Datum: x from the face toward the syringe, y from its axis, z from the deck.

- Job: the carriage that moves a syringe's plunger. 3,000 a year.
- Rods: 6 mm, y = ±18, z = 15.5. Two lined bushes, 8 mm outside and 6 mm long, guide on the rear one (y = -18); the front one only stops turning.
- Screw: 6.35 mm, y = -30.5, z = 15.5, backed by a bush 9.525 x 6.35 mm.
- Half nut: an upright 9.97 mm slide on the screw at x = 13, put in from below. A wedge 4 mm thick, 5.8 to 17 mm above the screw's axis, enters from the rear with a 7.5 mm spring below it. Its button, 13 mm wide, reaches from 11 mm below that axis to 20 mm above and is pressed in 4.5 mm. A 3 mm pin goes into the nut from the face, 11.5 mm above the axis.
- Plunger discs to 42 x 3.5 mm drop in from above, with a 3 mm pinching plate, 53 mm wide, on an M4 stud at y = 0, z = 32.5.
- A flat plate, 2 mm thick, closes the face, on five screws 2.5 x 10 mm.
- Stop collar: 16 mm across, on the front rod. It passes the plate and stops the block 0.5 mm inside the face.
- Loads: 156 N at up to z = 43.7; 215 N at the nut.

Six functions cross in one small block, so I mould it in glass-filled nylon, cored from the face that the plate closes. Slides form the wedge's way from the rear and the nut's bore from below.

The block is 20 mm thick. The plunger's 156 N is as much as 41.5 mm off the screw, and the two bushes sit at the ends of the rear bore, as far apart as the thickness allows. Their seat is reamed to 7.97 mm. The front bore is 6.35 mm, loose on its rod, so the two can't bind.

The nut's bore is reamed to 10 mm, with a 2 mm wall round it, less at the spring's pocket (1.5 mm) and the screw's bush (1.65 mm). The outer walls are 2.5 mm, and each bore has its own tube, to keep lumps away. Behind and above the wedge's way, though, a plain back and top leave the nylon up to 4.9 mm thick, and it sinks. So the back has two pockets 2.4 mm deep behind the way, one on each side of the nut's bore, which leave 2.3 to 2.5 mm there; above the way, a sink mark on the top remains.

The top opens 54 mm wide and 7 mm deep, for a disc up to 4 mm and the pinching plate. Behind it a pocket 28 mm wide reaches 12 mm deep for the stud's nut and washer. A boss there takes a threaded insert, and five smaller ones take the plate's screws.

The model, in CadQuery:

```python
"""Pusher."""

import math
import cadquery as cq

REAR_Y, SCREW_Y, ROD_Y, ROD_Z = -46, -30.5, 18, 15.5
DRAFT, RIB_DRAFT, EDGE_R = 1, 0.5, 1.5
SCREW_D = 6.35
INSERT_D = 5
BOSS_D = 9.5
PUSHER_T = 20
PUSHER_FRONT = 34
PUSHER_FOOT = 2.5
PUSHER_TOP = 37.5
WALL = 2.5
FACE_SCREWS = [(y, z) for y in (-41.5, 30) for z in (6.5, 32)] + [(0, 6.5)]
DISC_SLOT, STUD_SLOT = (54, 7), (28, 12)  # wide and deep
STUD_Z = 32.5
BUTTON_W = 13
BUTTON_DOWN = 11
BUTTON_UP = 20
BUTTON_TRAVEL = 4.5
SLIDE_BUSH_D = 8
SLIDE_BUSH_SEAT = 7.97
FRONT_BORE = 6.35
STEADY_D, STEADY_L = 9.525, 6.35  # a bush that bears the screw against the half nut
COLLAR_RECESS = 0.5  # the collar passes the face plate, so a plunger comes to 8 from the barrel's flange
NUT_X = 13
NUT_BORE = 10
NUT_WALL = 2
WEDGE_T = 4
WEDGE_Z = (5.8, 17)
WEDGE_TIP = 7.5
WEDGE_PLAY = 0.2
PIN_D = 3
PIN_Z = 11.5
SPRING_SEAT = -6.5
COLLAR_D = 16
BACK_POCKETS, POCKET_Z, POCKET_DEEP = [(-42.5, -36), (-25, -18.5)], (22, 34.5), 2.4  # against sinking


def tan(degrees):
    return math.tan(math.radians(degrees))


def drafted(plane, u, v, start, depth, taper):
    """A block from u[0] to u[1] and from v[0] to v[1] that narrows along its depth."""
    wide, high = u[1] - u[0], v[1] - v[0]
    shrink = 2 * abs(depth) * tan(taper)
    return (
        cq.Workplane(plane)
        .workplane(offset=start)
        .center(sum(u) / 2, sum(v) / 2)
        .rect(wide, high)
        .workplane(offset=depth)
        .rect(wide - shrink, high - shrink)
        .loft(ruled=True)
    )


def cone_x(y, z, r1, r2, length, x=0):
    """A cone along +x."""
    return cq.Workplane(obj=cq.Solid.makeCone(r1, r2, length, cq.Vector(x, y, z), cq.Vector(1, 0, 0)))


def rod_x(y, z, d, length):
    """A cylinder along +x from the face."""
    return cq.Workplane("YZ").center(y, z).circle(d / 2).extrude(length)


def pusher_body(inset=0):
    outline = (
        cq.Sketch()
        .rect(PUSHER_FRONT - REAR_Y - 2 * inset, PUSHER_TOP - PUSHER_FOOT - 2 * inset)
        .vertices()
        .fillet(EDGE_R)
    )
    return (
        cq.Workplane("YZ", origin=(0, (REAR_Y + PUSHER_FRONT) / 2, (PUSHER_FOOT + PUSHER_TOP) / 2))
        .placeSketch(outline)
        .extrude(PUSHER_T - inset, taper=DRAFT)
        .faces(">X")
        .edges()
        .fillet(1)
    )


def pusher_room():
    back, lean, tube = PUSHER_T - 1, PUSHER_T * tan(RIB_DRAFT), NUT_BORE / 2 + NUT_WALL
    room = pusher_body(WALL)
    for y, z in FACE_SCREWS:
        room = room.cut(cone_x(y, z, 3, 3 + lean, PUSHER_T))
        room = room.union(cone_x(y, z, 1.12, 0.97, PUSHER_T - 4))
    foot = tube + tube * tan(DRAFT)
    room = room.cut(  # round the nut
        cq.Workplane("XY", origin=(NUT_X, SCREW_Y, 0))
        .moveTo(0, tube)
        .threePointArc((-tube, 0), (0, -tube))
        .lineTo(tube, -foot)
        .lineTo(tube, foot)
        .close()
        .extrude(PUSHER_TOP)
    )
    room = room.cut(  # round the wedge
        drafted(
            "YZ",
            (REAR_Y + 1, SCREW_Y + WEDGE_TIP + BUTTON_TRAVEL + WALL),
            (ROD_Z + 1, PUSHER_TOP - 1),
            back,
            NUT_X - WEDGE_T / 2 - WALL + 1 - PUSHER_T,
            RIB_DRAFT,
        )
    )
    room = room.cut(  # round the spring
        drafted(
            "YZ",
            (REAR_Y + 1, SCREW_Y),
            (ROD_Z - 6.5, ROD_Z + 6.5),
            back,
            DISC_SLOT[1] + 1 - PUSHER_T,
            RIB_DRAFT,
        )
    )
    for y, d in ((-ROD_Y, SLIDE_BUSH_D), (ROD_Y, FRONT_BORE), (SCREW_Y, STEADY_D)):
        length = NUT_X if y == SCREW_Y else PUSHER_T
        room = room.cut(cone_x(y, ROD_Z, d / 2 + 2.1, d / 2 + 2.1 + lean, length))
    room = room.cut(cone_x(0, STUD_Z, BOSS_D / 2, BOSS_D / 2 + lean, PUSHER_T, x=STUD_SLOT[1]))
    room = room.union(rod_x(ROD_Y, ROD_Z, COLLAR_D, COLLAR_RECESS))
    return room.union(rod_x(SCREW_Y, ROD_Z + PIN_Z, PIN_D + 1, NUT_X))  # the way in for the nut's pin


def pusher_mouth():
    """The opening in the top, for the plunger's disc and the plate."""
    height = (PUSHER_TOP - WALL - 0.6, PUSHER_TOP + 1)
    disc, stud = [
        drafted("YZ", (-wide / 2, wide / 2), height, 0, deep, RIB_DRAFT)
        for wide, deep in (DISC_SLOT, STUD_SLOT)
    ]
    return disc.union(stud)


def pusher_tunnel():
    """The wedge's way, the spring's pocket, and the recess and notch behind the button."""
    end, wall = WEDGE_TIP + BUTTON_TRAVEL + 0.5, REAR_Y - SCREW_Y
    wide = WEDGE_T + WEDGE_PLAY
    way = drafted(
        "XZ",
        (-wide / 2, wide / 2),
        (WEDGE_Z[0] - WEDGE_PLAY / 4, WEDGE_Z[1] + WEDGE_PLAY / 4),
        -end,
        end - wall + 1,
        -RIB_DRAFT,
    )
    pocket = cq.Workplane(
        obj=cq.Solid.makeCone(
            3.9, 4, SPRING_SEAT - wall + 1, cq.Vector(0, SPRING_SEAT, 0), cq.Vector(0, -1, 0)
        )
    )
    r, top = BUTTON_W / 2 - 1, BUTTON_UP - BUTTON_W / 2
    recess = (
        cq.Workplane("XZ", origin=(0, wall + 1, 0))
        .moveTo(-r, 1 - BUTTON_DOWN)
        .lineTo(r, 1 - BUTTON_DOWN)
        .lineTo(r, top)
        .threePointArc((0, top + r), (-r, top))
        .close()
        .extrude(2)
    )
    notch = cq.Workplane("XZ", origin=(-BUTTON_W / 2, wall + 1, 0)).circle(3).extrude(2)
    return way.union(pocket).union(recess).union(notch).translate((NUT_X, SCREW_Y, ROD_Z))


def nut_bore():
    """Reamed from below."""
    return (
        cq.Workplane("XZ", origin=(NUT_X, SCREW_Y, ROD_Z))
        .polyline([
            (0, -ROD_Z),
            (NUT_BORE / 2, -ROD_Z),
            (NUT_BORE / 2, WEDGE_Z[1]),
            (0, WEDGE_Z[1] + NUT_BORE / 2 * tan(31)),
        ])
        .close()
        .revolve(360, (0, 0, 0), (0, 1, 0))
    )


pusher = (
    pusher_body()
    .cut(pusher_room())
    .cut(pusher_mouth())
    .cut(pusher_tunnel())
    .cut(nut_bore())
)
for y, z, d in (
    (-ROD_Y, ROD_Z, SLIDE_BUSH_SEAT),
    (ROD_Y, ROD_Z, FRONT_BORE),
    (SCREW_Y, ROD_Z, SCREW_D + 1),
    (0, STUD_Z, INSERT_D),
):
    pusher = pusher.cut(rod_x(y, z, d, PUSHER_T))
pusher = pusher.cut(rod_x(SCREW_Y, ROD_Z, STEADY_D, STEADY_L))
for ends in BACK_POCKETS:  # behind the wedge's way, on each side of the nut's bore
    pusher = pusher.cut(drafted("YZ", ends, POCKET_Z, PUSHER_T + 1, -POCKET_DEEP - 1, RIB_DRAFT))

result = pusher
```
